This closes the top of a pump motor, holds the upper bearing and houses the supply connections. Heights are from the upper end of the motor's shell, 143 mm outside and 139 mm inside.

- Bearing: 6202, 35 x 11 mm, from +15 to +26, with a preload washer above it up to +28. Loads: 80 N upward, 25 N sideways.
- Two M5 through bolts on a 127 mm circle, 90° from the connection side, each with a bonded sealing washer, 9 mm across and 1 mm thick, under its head.
- Start switch: its board lies at −6 on two M4 screws, 27 mm from the axis toward the connection side and 52 mm to either hand.
- Connections: seven motor leads through a 12.7 mm grommet, four twist-on connectors, an M4 earth screw and a 1/2-14 NPT supply entry. A lid with a 3 mm sponge gasket closes the space.

Stay below +63 and within 125 mm of the axis, the entry excepted. Coolant splashes from all sides. Quantity: 3,000 a year.

Bearing seat, switch bosses and terminal box are combined in one aluminium die casting, which saves a separate box and its joint against splash. Walls are about 3 mm and drafted.

The 138.95 mm spigot enters the shell by 4 mm and centres the bearing. Spigot, bearing pocket and switch bosses are turned in one chucking, so the switch stands true to the shaft. Three 2 mm ribs brace the pocket's 3 mm wall.

The box opens sideways, 84 mm from the axis, and is about 87 mm wide, 29 mm high and 51 mm deep. Its floor and back wall keep the connectors away from the switch and the shaft; the leads' hole is the only way through. The whole part rises 34 mm, well under the 63 mm allowed.

Two bosses stand 2 mm proud of the box's mouth. The lid seats on them, so the 3 mm gasket is always squeezed by one third. The bolt heads sit in wells, on their sealing washers, which keep the coolant that gathers there out of the 5.5 mm bolt holes and the motor.

The part in CadQuery (millimetres):

```python
"""Top shield."""

import math
import cadquery as cq

NPT_12 = 21.34
BOLT_CIRCLE = 127
SPIGOT_D, SPIGOT_H = 138.95, 4
SHELL_D = 143
LEAD_HOLE = 12.7
RIM_H, DECK_H, BOX_W, BOX_H, BOX_X = 8, 11, 93, 34, -84
WALL, DRAFT, ROOM_D, PARTITION_X = 3, 2, 132, -33
POCKET_Z, POCKET_TOP, BOLT_SEAT_Z, BOARD_BOSS_Z = 14, 28, 3.5, -6
ENTRY_X, ENTRY_Y, ENTRY_Z, ENTRY_D, ENTRY_DEPTH = -61, 53, 14.5, 28, 19
LEADS_X, EARTH_X, EARTH_Y, EARTH_Z = -54, -74, -22, 26  # the motor's leads come up through the floor; the earth screw is at the mouth
LID_SCREWS = [(39, 23), (-39, 11)]
LID_BOSS_D = 6
LID_BOSS_H = 2
LID_X = BOX_X - LID_BOSS_H
SEAT_LEAD = 1
UPPER = (15, 21.4, 35, 11)
BOARD_X = -27
BOARD_SCREW_Y = 52
TAP_M3 = (3, 8, 2.5, 10)
TAP_M4 = (4, 9, 3.3, 10.5)
BOLT_PLACES = [(0, side * BOLT_CIRCLE / 2) for side in (-1, 1)]
BOARD_PLACES = [(BOARD_X, side * BOARD_SCREW_Y) for side in (-1, 1)]


def turned(*corners):
    """A solid of revolution about z from corners (radius, z) or (radius, z, fillet)."""
    section = cq.Sketch().polygon([corner[:2] for corner in corners + corners[:1]])
    for r, z, *radius in corners:
        if radius:
            section = section.reset().vertices(cq.selectors.NearestToPointSelector((r, z, 0))).fillet(radius[0])
    return cq.Workplane("XZ").placeSketch(section).revolve(360, (0, 0, 0), (0, 1, 0))


def tapped(d, thread, core, depth):
    """A blind tapped hole from z = 0 upward, ending in the drill's point."""
    return turned((0, 0), (d / 2, 0), (d / 2, thread), (core / 2, thread), (core / 2, depth), (0, depth + 0.3 * core))


def dome(inset, end, height, taper, edge):
    """The round-ended box on the shield, or with an inset the room under it."""
    r = BOX_W / 2 - inset
    corner = edge + 2
    return (
        cq.Workplane()
        .moveTo(0, -r)
        .threePointArc((r, 0), (0, r))
        .lineTo(end + corner, r)
        .tangentArcPoint((end, r - corner), relative=False)
        .lineTo(end, corner - r)
        .tangentArcPoint((end + corner, -r), relative=False)
        .close()
        .extrude(height, taper=taper)
        .faces(">Z")
        .edges()
        .fillet(edge)
    )


def terminal_room():
    """The terminal box's inside, with a ridge along each side wall for a lid screw and one along the roof for the earth screw"""
    length = PARTITION_X - BOX_X
    section = cq.Sketch().rect(BOX_W - 2 * WALL, BOX_H - 2 * WALL + 1).vertices().fillet(3)
    room = cq.Workplane("YZ", origin=(BOX_X, 0, BOX_H / 2)).placeSketch(section).extrude(length, taper=1.3)

    width = LID_BOSS_D + 0.4
    growth = 2 * length * math.tan(math.radians(0.7))
    for y, z in LID_SCREWS:
        slot = 2 * (BOX_W / 2 - abs(y)) + width
        room = room.cut(
            cq.Workplane("YZ", origin=(BOX_X, math.copysign(BOX_W / 2, y), z))
            .slot2D(slot, width)
            .workplane(offset=length)
            .slot2D(slot + growth, width + growth)
            .loft()
        )

    length = PARTITION_X - EARTH_X
    growth = 2 * length * math.tan(math.radians(1))
    slot = 2 * (BOX_H - EARTH_Z) + 8
    return room.cut(
        cq.Workplane("YZ", origin=(EARTH_X, EARTH_Y, BOX_H))
        .slot2D(slot, 8, 90)
        .workplane(offset=length)
        .slot2D(slot + growth, 8 + growth, 90)
        .loft()
    )


def shield_casting():
    body = turned((0, 0), (SHELL_D / 2, 0), (SHELL_D / 2 - 0.3, RIM_H, 4), (BOX_W / 2 - 5, DECK_H), (0, DECK_H))
    body = body.union(dome(0, BOX_X - 10, BOX_H, 1, 4))
    # the seam where the box meets the shield
    reach = BOX_W / 2 + 1
    body = body.edges(
        cq.selectors.BoxSelector((-60, -reach, -1), (reach, reach, DECK_H + 1), boundingbox=True)
    ).fillet(2.5)
    body = body.cut(cq.Workplane("YZ", origin=(BOX_X, 0, 0)).rect(2 * BOX_W, 4 * BOX_H).extrude(-20))

    # conduit hub
    hub_length = ENTRY_Y - BOX_W / 2 + WALL
    body = body.union(
        cq.Workplane(
            obj=cq.Solid.makeCone(
                ENTRY_D / 2,
                ENTRY_D / 2 + hub_length * math.tan(math.radians(DRAFT)),
                hub_length,
                cq.Vector(ENTRY_X, ENTRY_Y, ENTRY_Z),
                cq.Vector(0, -1, 0),
            )
        )
    )
    body = body.union(
        turned((0, -SPIGOT_H), (SPIGOT_D / 2 - 0.5, -SPIGOT_H), (SPIGOT_D / 2, 0.5 - SPIGOT_H), (SPIGOT_D / 2, 0), (0, 0))
    )

    # The motor side: hollow, but for the box's floor, the bearing hub, ribs and bosses
    growth = 2 * DECK_H * math.tan(math.radians(3))
    floor = (
        cq.Workplane(origin=(PARTITION_X + WALL - 1 + BOX_X / 2, 0, 0))
        .rect(-BOX_X, BOX_W - 1)
        .workplane(offset=DECK_H)
        .rect(-BOX_X + growth, BOX_W - 1 + growth)
        .loft()
    )
    hollow = (
        turned((0, -SPIGOT_H), (ROOM_D / 2 + 0.5, -SPIGOT_H), (ROOM_D / 2, RIM_H - WALL, 2), (BOX_W / 2 - 8, DECK_H - WALL), (0, DECK_H - WALL))
        .cut(floor)
        .union(dome(WALL - 0.5, PARTITION_X + WALL - 0.5, BOX_H - WALL, DRAFT, 1.5))
    )
    body = body.cut(hollow)

    hub, roof = UPPER[2] / 2 + WALL, BOX_H - 1
    body = body.union(
        turned((UPPER[2] / 2, POCKET_Z), (hub, POCKET_Z), (hub + 0.8, roof), (UPPER[2] / 2 - 4.5, roof), (UPPER[2] / 2 - 4, POCKET_TOP), (UPPER[2] / 2, POCKET_TOP))
    )  # housing seat 6202, H7
    body = body.union(
        cq.Workplane(origin=(0, 0, POCKET_Z + 4))
        .polarArray(hub - 1, -90, 180, 3)
        .rect(BOX_W / 2 - hub - 1.5, 2, centered=(False, True))
        .extrude(BOX_H - WALL - POCKET_Z - 4, taper=-DRAFT)
    )
    for x, y in BOARD_PLACES:
        boss = cq.Solid.makeCone(4, 4.6, RIM_H - BOARD_BOSS_Z, cq.Vector(x, y, BOARD_BOSS_Z))
        body = body.union(cq.Workplane(obj=boss))

    # wells for the through bolts' heads
    for x, y in BOLT_PLACES:
        body = body.union(turned((0, 0.5), (6.6, 0.5), (7, RIM_H - 1.5), (0, RIM_H - 1.5)).translate((x, y, 0)))
        body = body.cut(turned((0, BOLT_SEAT_Z), (4.6, BOLT_SEAT_Z), (5.1, DECK_H), (0, DECK_H)).translate((x, y, 0)))

    body = body.cut(terminal_room())

    # the lid seats on these, which set the gasket's squeeze
    for y, z in LID_SCREWS:
        boss = cq.Solid.makeCone(
            LID_BOSS_D / 2,
            LID_BOSS_D / 2 - LID_BOSS_H * math.tan(math.radians(DRAFT)),
            LID_BOSS_H,
            cq.Vector(BOX_X, y, z),
            cq.Vector(-1, 0, 0),
        )
        body = body.union(cq.Workplane(obj=boss))
    return body


part = shield_casting()
part = part.cut(cq.Workplane().pushPoints(BOLT_PLACES).circle(2.75).extrude(2 * BOX_H, both=True))
for x, y in BOARD_PLACES:
    part = part.cut(tapped(*TAP_M4).translate((x, y, BOARD_BOSS_Z)))
for y, z in LID_SCREWS:
    part = part.cut(tapped(*TAP_M3).rotate((0, 0, 0), (0, 1, 0), 90).translate((LID_X, y, z)))
part = part.cut(tapped(*TAP_M4).rotate((0, 0, 0), (0, 1, 0), 90).translate((EARTH_X, EARTH_Y, EARTH_Z)))
part = part.cut(cq.Workplane("XZ", origin=(ENTRY_X, ENTRY_Y, ENTRY_Z)).circle(NPT_12 / 2).extrude(ENTRY_DEPTH))
part = part.cut(cq.Workplane(origin=(LEADS_X, 0, 0)).circle(LEAD_HOLE / 2).extrude(2 * WALL))
seat_lead = cq.Solid.makeCone(UPPER[2] / 2 + SEAT_LEAD, UPPER[2] / 2, SEAT_LEAD, cq.Vector(0, 0, POCKET_Z))
part = part.cut(cq.Workplane(obj=seat_lead))

result = part
```
